In each digit of a prosthetic hand this part carries the motor and its angle drive, and swings with them about a fixed 3 mm spindle. Datum: the spindle's axis, x along the digit, y toward its pad.

- Gearmotor: 10 mm diameter, axis at y -12.5, front face at x -4.4, with a 6.5 mm mitre gear behind it.
- Worm: 7 mm diameter, axis parallel to y at x -9.25. A 4 mm flanged bush has its flange seat at y -5.1; an M8 x 0.5 bearing plug closes the other end, from y 4.7 to 7.1.
- Fixed toothed sector: 5 mm wide, 6.75 mm radius, on the mid-plane.
- Motor tube: end face at x 5.6, 11.5 mm bore, 5.2 mm deep, with two 1.7 mm holes at y -4.2, z ±4.1.
- Knuckle block: cheeks 11.7 mm apart, floor at y 7.3, but at y 5.7 forward of x -3.2 (places with the digit straight). The digit swings from there through 90° toward its pad.

Worst load: 314 N at x 25 toward -y. It drives the worm against its bush with 1,260 N. 1,000 a year.

The bores for motor, worm and spindle must stay true to each other or the gears bind, so I make them in one piece, milled from 7075-T6. The bracket is then hard anodised. A usual coat of 0.05 mm grows 0.025 mm on each face and would close the spindle's holes by 0.05 mm, while the spindle, 2.97 mm in the lugs, has only 0.03 mm of play. So the model's sizes are those after coating: I cut bores and slot 0.05 mm larger and the width and pilot 0.05 mm smaller beforehand, and mask the threads.

A 5.2 mm slot clears the sector and leaves two lugs, each 3.2 mm thick. Spindle load is 1,260 + 314 = 1,570 N, or 82 MPa on the two 3 mm holes. The worm's push lands on the bush flange: 1,260 N on 7.1 mm² is 178 MPa, well under the alloy's yield of about 500.

Toward the tube I add a pilot, 11.47 mm in diameter and 5 mm long, bored through for the motor. It shares bending with the two M1.6 screws, which would otherwise take all of it. The worm's bore is 7.5 mm, so the worm passes in from the plug's end. At 11.6 mm wide, the lugs have 0.05 mm a side between the cheeks.

The model, in OpenSCAD:

```openscad
// Gear bracket.

$fn = 96;

eps = 0.01;
RUN = 0.03;
BOND = 0.05;
LEAD_IN = 0.3;
TAP_D = 1.6;
TAP_PITCH = 0.35;
MODULE = 0.5;
WHEEL_TEETH = 25;
WHEEL_WIDTH = 5;
WORM_PITCH_D = 6;
CENTRES = (MODULE * WHEEL_TEETH + WORM_PITCH_D) / 2;
MOTOR_D = 10;
BUSH_D = 4;
BUSH_SEAT = 5.1;
PLUG_D = 8;
PLUG_PITCH = 0.5;
PLUG_START = 4.7;
MOTOR_Y = -12.5;
MOTOR_FACE = -4.4;
SPINDLE_D = 3;
BRACKET_WIDTH = 11.6;
BRACKET_REAR = -14.5;
BRACKET_FRONT = 5.6;
BRACKET_SOLE = 7.2;
SHELF_Y = -7.8;
STEP_X = -5.2;
SLOT_WIDTH = WHEEL_WIDTH + 0.2;
SLOT_FLOOR = -6.2;
GEAR_ROOM_D = 7.4;
TEETH_FLOOR = -6.7;
// the bracket plugs into the tube, and shares a push on the finger's back with the two screws
PILOT_D = 11.5;
PILOT_END = 10.6;
TUBE_R = 6.5;
FLANGE_SCREW_Y = -4.2;
FLANGE_SCREW_Z = 4.1;
FLANGE_TAP = 4;

function xy(c) = [c[0], c[1]];
function unit(v) = v / norm(v);

// Points of the arc of radius r that rounds corner p between a and b.
function corner_arc(a, p, b, r, steps = 24) =
    let (
        u = unit(a - p),
        w = unit(b - p),
        half = acos(u * w) / 2,
        centre = p + unit(u + w) * r / sin(half),
        s = p + u * r / tan(half) - centre,
        sweep = -sign(cross(u, w)) * (180 - 2 * half)
    )
    [for (i = [0 : steps])
        let (t = sweep * i / steps)
        centre + [s[0] * cos(t) - s[1] * sin(t), s[0] * sin(t) + s[1] * cos(t)]];

// A face through corners [u, v] or [u, v, radius].
module outline(corners) {
    n = len(corners);
    polygon([for (i = [0 : n - 1])
        let (c = corners[i])
        each len(c) == 3
            ? corner_arc(xy(corners[(i + n - 1) % n]), xy(c), xy(corners[(i + 1) % n]), c[2])
            : [c]]);
}

// A rod on the motor's axis, between two x.
module motor_rod(d, start, end) {
    translate([start, MOTOR_Y, 0])
        rotate([0, 90, 0])
            cylinder(d = d, h = end - start);
}

// A rod on the worm's axis, between two y.
module worm_rod(d, start, end) {
    translate([-CENTRES, start, 0])
        rotate([-90, 0, 0])
            cylinder(d = d, h = end - start);
}

// Tapped to its depth, down +z; the pilot drill goes past it, and leaves its point.
module tapped_hole(d, pitch, depth) {
    pilot = d - pitch;
    drilled = depth + 1.6 * pitch;
    rotate_extrude()
        polygon([
            [0, -eps], [d / 2, -eps], [d / 2, depth], [pilot / 2, depth],
            [pilot / 2, drilled], [0, drilled + pilot / 2 / tan(70)]
        ]);
}

module body() {
    side = [
        [BRACKET_REAR, BRACKET_SOLE, 1], [-5.6, BRACKET_SOLE], [-4.3, 4.3, 3.1], [3, 3.2, 3],
        [BRACKET_FRONT, -2.4], [BRACKET_FRONT, -20], [STEP_X, -20], [STEP_X, SHELF_Y],
        [BRACKET_REAR, SHELF_Y]
    ];
    intersection() {
        translate([BRACKET_REAR, 0, 0])
            rotate([90, 0, 90])
                linear_extrude(BRACKET_FRONT - BRACKET_REAR)
                    translate([MOTOR_Y, 0]) {
                        circle(TUBE_R);
                        translate([0, -BRACKET_WIDTH / 2])
                            square([BRACKET_SOLE - MOTOR_Y, BRACKET_WIDTH]);
                    }
        linear_extrude(20, center = true)
            outline(side);
    }
    motor_rod(PILOT_D - RUN, BRACKET_FRONT - eps, PILOT_END);
}

difference() {
    body();

    // motor bore and its lead-in
    motor_rod(MOTOR_D + BOND, MOTOR_FACE, PILOT_END + eps);
    translate([PILOT_END + eps, MOTOR_Y, 0])
        rotate([0, -90, 0])
            cylinder(
                r1 = (MOTOR_D + BOND) / 2 + LEAD_IN + eps,
                r2 = (MOTOR_D + BOND) / 2 - LEAD_IN,
                h = 2 * LEAD_IN + eps
            );
    motor_rod(GEAR_ROOM_D, STEP_X - eps, 0);

    // wheel slot
    translate([SLOT_FLOOR, MOTOR_Y, -SLOT_WIDTH / 2])
        cube([PILOT_END + eps - SLOT_FLOOR, 10 - MOTOR_Y, SLOT_WIDTH]);
    translate([TEETH_FLOOR, 0, 0])
        rotate([90, 0, 90])
            linear_extrude(-TEETH_FLOOR)
                offset(r = 2.1) offset(delta = -2.1)
                    translate([-BUSH_SEAT, -SLOT_WIDTH / 2])
                        square([12 + BUSH_SEAT, SLOT_WIDTH]);

    // bush seat, worm room, M8 x 0.5
    worm_rod(BUSH_D, SHELF_Y - eps, 10);
    worm_rod(PLUG_D - PLUG_PITCH, -BUSH_SEAT, 10);
    worm_rod(PLUG_D, PLUG_START - 1, 10);

    cylinder(d = SPINDLE_D, h = 100, center = true);

    for (z = [FLANGE_SCREW_Z, -FLANGE_SCREW_Z])
        translate([BRACKET_FRONT, FLANGE_SCREW_Y, z])
            rotate([0, -90, 0])
                tapped_hole(TAP_D, TAP_PITCH, FLANGE_TAP);
}
```
